Two heavy plates hold the cylinders of a press brake. This part joins their tops and carries the front of a steel deck.

Datum: the machine's middle (x), the cylinders' axes (y, backward) and the deck's underside (z).

- The cylinder plates' inner faces stand at x = ±1,498. They reach from y = 107 to 185 in the top 130 mm, and from y = 127 to 185 below that, down to z = −600. A groove 10 mm deep crosses their front from z = −130 to −175.
- The deck lies on z = 0, and its front edge is at y = 70. Deck and valves weigh about 400 kg; half of that, 2 kN, rests here, spread along the length.
- Moving cables hang in front, behind and below. Stay within y = 90 to 230 and above z = −350.
- A shop crane must be able to hold the part by two shackles while it is fitted.
- Indoors, oil mist.
- 40 a year.

The part has to span 2,996 mm and stay straight under the deck, so I stand a plate on edge. At 20 x 285 mm it weighs 134 kg. With its 2 kN share of the deck it sags 5 × 3,300 × 2,996³ / (384 × 210,000 × 3.86×10⁷) = 0.14 mm, even if its ends were free to turn. A 100 mm deep strip of the same thickness would sag more than 2 mm.

The depth also gives a long weld to each cylinder plate and ends 65 mm above the cables' limit. Stress is low, so S235 will do, and it welds easily.

The outline is a plain rectangle, plasma-cut, with no machining. Two 40 mm holes, 1,400 mm apart, take the crane's shackles. Their middles lie 50 mm below the top edge, with 30 mm of plate above each hole. A 4.75 t bow shackle, with a 22 mm pin and just over 70 mm long inside, leaves 40 mm over the edge for the hook.

At half height, where bending stress is nil, they would lie too deep. 122.5 mm of plate would stand above each hole, and the largest common bow shackle whose pin passes it is about 133 mm long inside, which would leave only some 10 mm for a hook. Bending stress stays under 5 N/mm² even at the edge, so the holes may sit near it, and at 40 mm wide they cost almost no stiffness.

The part in build123d (millimetres):

```python
"""Crown plate. y = 0 is its front face, which stands at y = 127 from the brief's datum; x and z are the brief's."""

from build123d import *

BACK = (0, 1, 0)
RIGHT = (1, 0, 0)
SIDES = (-1, 1)  # left, right
CUT = Mode.SUBTRACT
BETWEEN_FRAMES = 3200
SIDE_T = 50
SIDE_X = (BETWEEN_FRAMES + SIDE_T) / 2  # middle of a side frame, and the cylinder's axis
LIFT_HOLE_X = 700
LIFT_HOLE_D = 40
LIFT_HOLE_DROP = 50  # below the top edge, so that a shackle's bow stands clear of it for the hook
CROWN_T, CROWN_H = 20, 285
CYL_W = 254
GUIDE_X = SIDE_X - CYL_W / 2


def ends(span):
    """A span is (from, to), or a width about zero."""
    return sorted(span) if isinstance(span, tuple) else (-span / 2, span / 2)


def facing(at, way, x=None):
    """A place whose z points along way."""
    return Plane(at, x_dir=x or (BACK if way[0] else RIGHT), z_dir=way).location


def block(x, y, z, mode=Mode.ADD):
    spans = [ends(s) for s in (x, y, z)]
    with Locations(tuple(a for a, _ in spans)):
        Box(*(b - a for a, b in spans), align=Align.MIN, mode=mode)


def boss(places, way, d, length, mode=Mode.ADD):
    with Locations(*[facing(at, way) for at in places]):
        Cylinder(d / 2, length, align=(Align.CENTER, Align.CENTER, Align.MIN), mode=mode)


def opening(places, way, d, depth):
    """A round opening that is cut with the outline."""
    boss(places, way, d, depth, CUT)


with BuildPart() as p:
    block(2 * GUIDE_X, (0, CROWN_T), (-CROWN_H, 0))
    opening([(s * LIFT_HOLE_X, 0, -LIFT_HOLE_DROP) for s in SIDES], BACK, LIFT_HOLE_D, CROWN_T)

result = p.part
```
